- Carries the idler of a 6 mm toothed belt with 2 mm pitch, and moves it to set 20 N in each run.
- Datum: the idler's nominal axis on the face of an aluminium wall. "Behind" means away from the belt.
- The wall has a bed 4 mm deep, from 40.7 mm behind to 7.7 mm ahead of the axis, and from 5.2 mm below to 11.2 mm above it. Corner radius 4.2 mm.
- M3 clamp threads in the bed's floor: 32.5 and 22.5 mm behind, 2 mm above.
- The idler has 14 mm flanges and stands on the wall's face level. Its M3 screw reaches 3.5 mm below that level. The belt's middle runs 5 mm out from it.
- An M3 draw screw lies parallel to the belt, 6.5 mm above the axis and 5 mm out from the wall. Its head bears on a fixed lug, and its tip ends 8 mm behind the axis.
- Wanted run: 4 mm. Indoors, 15 to 35 °C.
- Yearly number: 150.

Two belt runs of 20 N pull the idler with 40 N, and the slider must hold that while it is set and clamped. It is milled from 303 stainless, because the idler's screw has only 3.5 mm of thread, seven turns, and steel threads stand more tightening than aluminium ones.

- **Plate:** 44 x 16 x 4 mm. It lies flush in the bed with 0.2 mm on each side, so the bed guides it.
- **Slots:** two of 3.6 x 7.6 mm give the 4 mm run. The belt's loop changes by twice that, 8 mm or four teeth, so a belt clamped a tooth out can still be tensioned.
- **Horn:** 6 mm long, it rises 8 mm above the plate and holds the draw screw's thread. The thread lies 5 mm up, level with the belt's middle, so the pull does not tip the slider out of its bed. The bed's sides take the 40 x 6.5 = 260 N mm of twist. The horn stays more than 4 mm clear of the idler's flange.

The model, in CadQuery:

```python
"""Left tensioner. Carries an idler. A screw in its horn draws it along its bed until the belt has 20 N, and two more clamp it.
The origin is on the idler's axis at the bed's floor, 4 below the wall's face; x points toward the belt, y up and z out of the wall."""

import cadquery as cq

SLOT_W, SLOT_RUN = 3.6, 4
TENSIONER_L, TENSIONER_W, TENSIONER_T, TENSIONER_AT, TENSIONER_SCREWS = 44, 16, 4, (-16.5, 3), (-32.5, -22.5)  # from the idler's axis
DRAW_Y, DRAW_Z, CLAMP_Y, HORN_X, HORN_L = 6.5, 5, 2, -14, 6
LUG_H = 8

plate = (
    cq.Workplane("XY")
    .center(*TENSIONER_AT)
    .rect(TENSIONER_L, TENSIONER_W)
    .extrude(TENSIONER_T)
    .edges("|Z")
    .fillet(4)
)
slots = (
    cq.Workplane("XY")
    .pushPoints([(x, CLAMP_Y) for x in TENSIONER_SCREWS])
    .slot2D(SLOT_RUN + SLOT_W, SLOT_W)
    .extrude(TENSIONER_T)
)
horn = (
    cq.Workplane("XY", origin=(HORN_X, DRAW_Y, TENSIONER_T))
    .rect(HORN_L, 7)
    .extrude(LUG_H)
    .edges("|Z")
    .fillet(1)
)

# a thread is drawn at its major diameter
idler_hole = cq.Workplane("XY").circle(3 / 2).extrude(TENSIONER_T)
draw_hole = (
    cq.Workplane("YZ", origin=(HORN_X, DRAW_Y, TENSIONER_T + DRAW_Z))
    .circle(3 / 2)
    .extrude(HORN_L, both=True)
)

result = plate.cut(slots).union(horn).cut(idler_hole).cut(draw_hole)
```
